Design the load deck of an indoor rover. It carries 40 kg, covers the battery and holds it down. It comes off at each battery change.

Datum: x = 0 on the centre line, y = 0 at the front of the battery bay, z = 0 on top of the side rails. The rails are 20 mm wide, centred at x = ±99, and take M5 nuts anywhere in their top slots.

The battery's top is at z = −2, with 3 mm foam pads to be squeezed above it; they push up with about 150 N. The battery's strap, 25 mm wide and 1 mm thick, runs over its top from front to rear at x = 0. Its terminal screws, 8.5 mm across, at x = ±70, y = 162.5, must lie under cover.

The bay's front is open above a ledge at z = −56. The ledge is flat from y = −9.5 to 0.5, then rounds off at 6 mm radius. It can bear part of the load. Two leads need the last 4 mm beside the left rail.

Sixty a year.

One sheet can be both lid and front wall. I use 2 mm 5052-H32, laser-cut and bent once. The top is 218 × 167 mm: it reaches the rails' outer edges and just covers the terminal screws. Four M5 screws, at y = 24 and 144, hold it.

The front flange is 166 mm wide, which leaves the leads their room, and 58 mm high overall, so it stands on the ledge and props the front edge. Five slots and two holes along the bend line leave 50 mm of metal to fold, which lowers the bending force. Even the whole 392 N presses that metal with only 392 / (50 × 2) = 4 N/mm². The foot bears at its front edge, 4 mm ahead of the flat top, so the load also bends the fold: 392 × 4 / (50 × 2² / 6) = 47 N/mm², still safe.

Across the 178 mm between the rails, a spread load gives 392 × 178 / 8 / 111 = 79 N/mm², safe for this alloy. Without the flange the sheet would sag more than the 2 mm over the battery, and after 1 mm it meets the strap, so toward the rear the pads and the strap take a share. That is to be tested.

The model, in build123d:

```python
"""Deck. The solid lies in the brief's datum; the constants that place it count y from the rover's axle and z from the floor."""

import math
from build123d import *

RAIL = 20
THIN = 2
MEDIUM = 3
CORNER_R, BEND_R = 5, 2
BEND_OUT = BEND_R + THIN
M5_CLEAR = 5.5
BEAM_H = 127
BEAM_Z = 17
BEAM_MID = BEAM_Z + BEAM_H / 2
CROSS_PITCH = BEAM_H - RAIL
CROSS_Z = {"lower": BEAM_MID - CROSS_PITCH / 2, "upper": BEAM_MID + CROSS_PITCH / 2}
LONG_X = 99
LONG_Z = {level: z + RAIL + THIN for level, z in CROSS_Z.items()}
BAY_Y = 48  # outer face of the deck's flange
DECK_W, DECK_END = 2 * LONG_X + RAIL, 215
DECK_Z = LONG_Z["upper"] + RAIL / 2
DECK_SCREW_Y = (72, 192)
DECK_HOLE_D, DECK_HOLE_X, DECK_HOLE_Y, DECK_ODD_HOLE = 2.5, 95, (99, 169), (-104, 64)
DECK_EAR_R = 3
WALL_W = 166
STITCHES, STITCH_PITCH, STITCH_L, STITCH_W = 5, 29, 22, 4.4
STITCH_HOLE_D, STITCH_HOLE_X = 3, 75.5
BEND_K = 0.38
CRADLE_T = MEDIUM
CRADLE_Z = LONG_Z["lower"] - RAIL / 2 - CRADLE_T
CRADLE_H = 74
FLANGE_H = DECK_Z + THIN - CRADLE_Z - CRADLE_H  # the deck's flange stands on the ledge of the cradle's front wall, which so bears the payload too


def corners(sketch, where):
    return [v for v in sketch.vertices() if where(v.X, v.Y)]


def bent_strip(middle, thickness, radius):
    """The side view (y, z) of a sheet that is bent square at each inner point of its middle line."""
    with BuildSketch(Plane.YZ) as side:
        with BuildLine() as line:
            FilletPolyline(*middle, radius=radius + thickness / 2)
        trace(line.line, line_width=thickness)
    return side.sketch


def deck_top():
    """The flat of the deck; y runs from the outer face of its flange."""
    length, ear = DECK_END - BAY_Y, WALL_W / 2 + THIN
    with BuildSketch() as top:
        with Locations((0, THIN)):
            Rectangle(DECK_W, length - THIN, align=(Align.CENTER, Align.MIN))
        fillet(corners(top, lambda x, y: y > length - 1), CORNER_R)
        fillet(corners(top, lambda x, y: y < BEND_OUT), DECK_EAR_R)
        Rectangle(2 * ear, 2 * BEND_OUT, mode=Mode.SUBTRACT)
        with Locations(*[(side * (ear - THIN / 2), BEND_OUT) for side in (-1, 1)]):
            SlotOverall(2 * THIN, THIN, rotation=90, mode=Mode.SUBTRACT)
        with Locations(*[(x, y - BAY_Y) for x in (-LONG_X, LONG_X) for y in DECK_SCREW_Y]):
            Circle(M5_CLEAR / 2, mode=Mode.SUBTRACT)
        small = [(x, y) for x in (-DECK_HOLE_X, 0, DECK_HOLE_X) for y in DECK_HOLE_Y] + [DECK_ODD_HOLE]
        with Locations(*[(x, y - BAY_Y) for x, y in small]):
            Circle(DECK_HOLE_D / 2, mode=Mode.SUBTRACT)
    return top.sketch


def stitch_cutter(length, width):
    """A round-ended slot of the flat as it lies in the deck's bend: a loft through its lengths across the bend."""
    with BuildPart() as cutter:
        for angle in range(-75, 76, 25):
            across, along = width / 2 * math.sin(math.radians(angle)), length - width + width * math.cos(math.radians(angle))
            turn = 45 + math.degrees(across / (BEND_R + BEND_K * THIN))
            with BuildSketch(Plane(Pos(0, BEND_OUT, -BEND_R) * Rot(turn + 90, 0, 0))):
                with Locations((0, BEND_R + THIN / 2)):
                    Rectangle(along, THIN + 1)
        loft(ruled=True)
    return cutter.part


with BuildPart() as part:
    extrude(deck_top(), amount=THIN)
    flange = bent_strip([(THIN / 2, THIN - FLANGE_H), (THIN / 2, THIN / 2), (2 * BEND_OUT, THIN / 2)], THIN, BEND_R)
    extrude(flange, amount=WALL_W / 2, both=True)
    with GridLocations(STITCH_PITCH, 0, STITCHES, 1):
        add(stitch_cutter(STITCH_L, STITCH_W), mode=Mode.SUBTRACT)
    with GridLocations(2 * STITCH_HOLE_X, 0, 2, 1):
        add(stitch_cutter(STITCH_HOLE_D, STITCH_HOLE_D), mode=Mode.SUBTRACT)

result = part.part
```
